- Right wall of a swinging flail deck, inner face at y 250. It carries the rotor and its belt drive. 300 a year; wet, stony work.
- Datum (x,z): x rearward, z up.
- Rotor bearing: four M10, 70 square, (146,216); the 25 shaft enters from below.
- Drive-shaft housing: four M8, 70 square, (435,448); the 20 shaft enters from above.
- Pivot bush 26: (412,158). Clamp stud M20: (-42,253).
- Tensioner M12: (398,372). Clutch arm M8: (435,376). Grommet hole 20: (500,345).
- Guard posts, 8 spigots: (175,384), (270,425), (498,390), (497,501).
- Belt pan, M6: (72,140), (204,140).
- Hood: facets 197 from the rotor's axis, with a 40 tab on top. Engine plate's top: z 318.
- A fixed gearbox starts at x 436, z 138 to 282, its corners rounded to 14; clear it as the deck swings -7° to +8.5°.
- Loads: belts draw the shafts together with 420 N; the pivot takes 1.0 kN.

Rotor bearing and drive-shaft housing have to keep their distance, or the belts lose tension. I therefore let the plate rise into an ear up to z 520 and put both hole patterns in it: one laser program sets the 371 mm between the shafts, and no welding joint lies between them. The piece stays a flat 4 mm S235 blank.

The shafts come in from below and above, so each bearing hole opens into a slot, 27 wide downward for the 25 shaft and 22 wide upward for the 20.

In front of the ear, the outline follows the hood at 200 from the rotor's axis, 3 mm outside its facets, which leaves an edge to weld against. A slot takes the hood's tab and locates it.

At the pivot the ear reaches only 22 mm rearward with rounded corners. It passes the gearbox by 1.5 mm at the worst angle, which is tight but lets the pivot stay where it is. The pan's two M6 threads are tapped straight into the plate.

The model, in CadQuery:

```python
"""Right cheek."""

import math
import cadquery as cq

PLATE = 4
AXLE_HOLE = 20.5
BUSH_D = 26
SHAFT_D = 25
PIVOT = (412, 158)
PIVOT_EAR_R = 22
CHEEK_Y = 250  # inner face
ROTOR, HOOD_R, CHEEK_R = (146, 216), 197, 200  # from the rotor's axis to the hood's and the cheeks' facets
CHEEK_FRONT = [(-30, 64), (-84, 117), (-130, 292), (-111, 330)]
HOOD_LIP = [(-108, 328), (-32, 309)]
HOOD_TAB, HOOD_SLOT, TAB_PLAY = 40, 3, 0.25  # a tab at each end of the hood finds a slot in the cheek
STUD = (-42, 253)
ENGINE_PLATE_Z = 318
UNIT_BOLTS = 70
UNIT_HOLE_D = 40
CRANK = (435, 448)
EXTENSION_D = 20
HOUSING_BOLTS = 70
CLUTCH_ARM = 72
CLUTCH_GROMMET = (500, 345)
TENSIONER_PIVOT = (398, 372)
EAR = [(200, 416), (425, 520), (516, 520), (516, ENGINE_PLATE_Z - PLATE - 8)]  # the right cheek rises to carry the extension shaft
BELT_BAND = [(215, 122), (356, 160), (432, 308), (EAR[-1][0], 308)]
BELT_PAN_BOLTS = [(72, 140), (204, 140)]
GUARD_BOLTS = [(175, 384), (270, 425), (498, 390), (497, 501)]
POST_SPIGOT_D = 8
GROMMET_D = 20


def polar(centre, r, degrees):
    return (centre[0] + r * math.cos(math.radians(degrees)), centre[1] + r * math.sin(math.radians(degrees)))


def bearing_of(a, b):
    """The direction from a to b in side view, in degrees."""
    return math.degrees(math.atan2(b[1] - a[1], b[0] - a[0]))


def side_view(y):
    """A workplane with the machine's x and z; what is extruded from it grows toward -y."""
    return cq.Workplane("XZ", origin=(0, y, 0))


def outline(points, y, thickness):
    """A polygonal plate from y toward +y; a third number rounds that corner."""
    body = side_view(y).polyline([p[:2] for p in points]).close().extrude(-thickness)
    for p in points:
        if len(p) > 2:
            corner = cq.selectors.NearestToPointSelector((p[0], y + thickness / 2, p[1]))
            body = body.edges("|Y").edges(corner).fillet(p[2])
    return body


def slot(a, b, w):
    """A cutter for a slot through the cheek, its end centres at a and b."""
    return (
        side_view(CHEEK_Y)
        .pushPoints([((a[0] + b[0]) / 2, (a[1] + b[1]) / 2)])
        .slot2D(math.dist(a, b) + w, w, bearing_of(a, b))
        .extrude(-PLATE)
    )


def pattern(centre, du, dv):
    return [(centre[0] + i * du / 2, centre[1] + j * dv / 2) for i in (-1, 1) for j in (-1, 1)]


CLUTCH_BOLT = (CRANK[0], CRANK[1] - CLUTCH_ARM)


def facet_corner(r, degrees):
    return polar(ROTOR, r / math.cos(math.radians(15)), degrees)


hood_top = ROTOR[1] + HOOD_R
front = [(*p, 3) for p in CHEEK_FRONT] + [(HOOD_LIP[1][0] - 2, HOOD_LIP[1][1] + 3.5)] + [(*facet_corner(CHEEK_R, a), 4) for a in (135, 105)]
top = [EAR[0]] + [(*p, 4) for p in EAR[1:-1]] + [EAR[-1], (BELT_BAND[2][0], EAR[-1][1], 4), (PIVOT[0] - 4, PIVOT[1] + 102, 20), (PIVOT[0] + 4, PIVOT[1] + 45, 20)]
rear = [(PIVOT[0] + PIVOT_EAR_R, PIVOT[1] + 7, 20), (PIVOT[0] + PIVOT_EAR_R, PIVOT[1] - 16, 20), (300, CHEEK_FRONT[0][1], 10)]

plate = (
    outline(front + top + rear, CHEEK_Y, PLATE)
    .cut(slot(ROTOR, (ROTOR[0], 0), SHAFT_D + 2))  # the rotor goes in from below
    .cut(slot((-74, 190), (-72, 175), 13))
)
hood_slot = (
    side_view(CHEEK_Y)
    .pushPoints([(ROTOR[0], hood_top + TAB_PLAY - HOOD_SLOT / 2)])
    .rect(HOOD_TAB + 2 * TAB_PLAY, HOOD_SLOT)
    .extrude(-PLATE)
)
plate = plate.cut(hood_slot)
plate = plate.cut(slot(CRANK, (CRANK[0], 2 * CRANK[1]), EXTENSION_D + 2))  # the extension shaft goes in from above

holes = [
    (UNIT_HOLE_D, [ROTOR]),
    (11, pattern(ROTOR, UNIT_BOLTS, UNIT_BOLTS)),
    (AXLE_HOLE, [STUD]),
    (BUSH_D + 0.3, [PIVOT]),
    (12, [(-91, 250)]),
    (UNIT_HOLE_D, [CRANK]),
    (10, pattern(CRANK, HOUSING_BOLTS, HOUSING_BOLTS)),
    (9, [CLUTCH_BOLT]),
    (GROMMET_D, [CLUTCH_GROMMET]),
    (13, [TENSIONER_PIVOT]),
    (POST_SPIGOT_D + 0.3, GUARD_BOLTS),
    (6, BELT_PAN_BOLTS),
]
for d, points in holes:
    plate = plate.cut(side_view(CHEEK_Y).pushPoints(points).circle(d / 2).extrude(-PLATE))

result = plate
```
